This nut clamps a plastic propeller on a quadcopter's clockwise motor. Its datum is the top of the propeller's hub, a flat ring 10.3 mm across with a 5.1 mm hole. Through it a left-handed M5 x 0.8 stud stands 5.5 mm proud.

The clamp alone drives the propeller, with up to 0.05 N·m at 20,000 rpm and 3.9 N of pull. People change propellers at the trackside with a pocket tool, many times a day, and must not confuse this nut with the right-handed ones. It spins in the open, close to fingers and grass, so it should have no corners to catch. Make 8,000 a year.

A hexagon nut would do the clamping, but its corners catch and it needs a spanner. I turn a bullet shape from aluminium 6061-T6 instead, 13 mm high and round all over, which adds little spinning weight. The thread is left-handed to suit the stud, so the propeller's drag tightens it. Black anodising marks the hand.

The flange is 11 mm across and covers the whole hub face, to spread the load on the plastic. Little clamping is needed: with friction of 0.2 on both hub faces at 4 mm radius, 50 / (2 x 0.2 x 4) = 31 N carries the torque.

The thread is tapped 8.2 mm deep, so all 5.5 mm of stud engages before the tap's lead begins. A 1.5 mm cross hole at 9.3 mm takes a pin for tightening. It lies beyond the thread, so its burrs cannot spoil it. Above a 9 mm waist the nose curves in to a small flat tip.

CAD program (CadQuery, mm):

```python
"""Prop nut LH."""

import math
import cadquery as cq

STUD_D = 5
NUT_H, NUT_D, NUT_FLANGE_D, NUT_FLANGE_H, NUT_WAIST_H, NUT_TIP_D, NUT_OGIVE_R = 13, 9, 11, 1.2, 3.5, 1.2, 14
NUT_SKIRT = [(NUT_FLANGE_D / 2, NUT_FLANGE_H - 0.4), (NUT_D / 2, NUT_FLANGE_H + 0.2)]
TOMMY_D, TOMMY_Z = 1.5, 9.3
NUT_TAP, NUT_CORE_D, NUT_CORE_DEPTH = 8.2, 4.2, 9.4  # 6.2 of full thread behind the tap's lead; the tommy hole crosses beyond it


def turned(profile):
    """The solid that a profile of (radius, height) corners sweeps about z."""
    return cq.Workplane("XZ").polyline(profile).close().revolve(360, (0, 0, 0), (0, 1, 0))


def drill_point(d):
    return d / 2 / math.tan(math.radians(59))


def tapped_hole(d, depth, core_d, core_depth):
    """A blind thread from z = 0 upward, with the drilled hole beyond it."""
    return turned([(0, 0), (d / 2, 0), (d / 2, depth), (core_d / 2, depth), (core_d / 2, core_depth), (0, core_depth + drill_point(core_d))])


nut = (
    cq.Workplane("XZ")
    .polyline([(0, 0), (NUT_FLANGE_D / 2, 0), *NUT_SKIRT, (NUT_D / 2, NUT_WAIST_H)])
    .radiusArc((NUT_TIP_D / 2, NUT_H), -NUT_OGIVE_R)
    .lineTo(0, NUT_H)
    .close()
    .revolve(360, (0, 0, 0), (0, 1, 0))
)
tommy_hole = cq.Workplane("YZ", origin=(0, 0, TOMMY_Z)).circle(TOMMY_D / 2).extrude(NUT_D / 2, both=True)

result = nut.cut(tapped_hole(STUD_D, NUT_TAP, NUT_CORE_D, NUT_CORE_DEPTH)).cut(tommy_hole)
```
